Four switchgear sections, each 508 mm wide, ship and stand as one 2,032 mm block. Two like members, one along the front and one along the rear, tie their feet together and hold the block to the floor.

Sizes in mm: y inward from the member's outer face, z from the floor.
- It passes through the feet of eight side plates, which are slotted to suit. Free room there: 60.5 deep, 40.5 high.
- Every section bolts to the outer face with 1/4-inch bolts, 17 from each of its sides, z 26.
- Floor anchors, 3/8 inch: 44.5 from each side of every section, y 38. The end ones also hold the shipping timbers.
- Nothing may project past the block's ends, where another block can join.
- A fork arm may press up anywhere with 1,350 N (550 kg × 9.81 / 4).
- Indoor use; 1,000 a year.

Bolts through an upright face and anchors through a flat one ask for an angle. I laser-cut it from 4 mm S235, bend it once and paint it.

It is 60 mm deep and 40 high, inside the room in the side plates' feet. At 2,031 mm it ends 0.5 mm short of the block at both ends. The worst load is a fork arm midway between a section's two bolts, 474 mm apart: 1,350 × 474 / 4 = 160,000 N·mm. On a section modulus of about 1,700 mm³ that is roughly 95 MPa, with the angle held from bowing sideways, and S235 yields at 235.

The upright leg has eight 7 mm holes for the section bolts. The foot has eight of 11 mm for the anchors, and the outermost ones serve the timbers too. Both rows are symmetrical about the block's middle, so the rear angle is the same piece turned round.

The model, in OpenSCAD:

```openscad
// Base angle. Runs the length of the block, through the feet of all side plates; each section is bolted to it, and it is anchored to the floor.

$fn = 96;

SECTIONS = 4;
WIDTH = 508;
LENGTH = SECTIONS * WIDTH;
PLAY = 0.5;
CLEAR_14 = 7;  // hole for 1/4-20
TIMBER = 89;
ANGLE_T = 4;
ANGLE_HEIGHT = 40;
ANGLE_FOOT = 60;
EDGE_SCREW_X = 17;
ANGLE_SCREW_Z = 26;
ANCHOR_SETBACK = 38;
ANCHOR_HOLE = 11;
eps = 0.01;

t = ANGLE_T;
sides = [for (s = [0 : SECTIONS - 1]) WIDTH * s - LENGTH / 2];

// A distance from either side of a section.
function both(x) = [x, WIDTH - x];

// Points of an arc around c, from angle a to angle b.
function arc(c, r, a, b, steps = $fn / 4) =
    [for (i = [0 : steps]) let (w = a + (b - a) * i / steps) c + r * [cos(w), sin(w)]];

// Section of the bent sheet; the inside radius is one thickness.
module folded() {
    bend = [2 * t, 2 * t];
    polygon(concat(
        [[0, ANGLE_HEIGHT]],
        arc(bend, 2 * t, 180, 270),
        [[ANGLE_FOOT, 0], [ANGLE_FOOT, t]],
        arc(bend, t, 270, 180),
        [[t, ANGLE_HEIGHT]]
    ));
}

difference() {
    rotate([90, 0, 90])
        linear_extrude(LENGTH - 2 * PLAY, center = true)
            folded();

    for (side = sides) {
        for (x = both(EDGE_SCREW_X))
            translate([side + x, t + eps, ANGLE_SCREW_Z])
                rotate([90, 0, 0])
                    cylinder(d = CLEAR_14, h = t + 2 * eps);

        for (x = both(TIMBER / 2))
            translate([side + x, ANCHOR_SETBACK, -eps])
                cylinder(d = ANCHOR_HOLE, h = t + 2 * eps);
    }
}
```
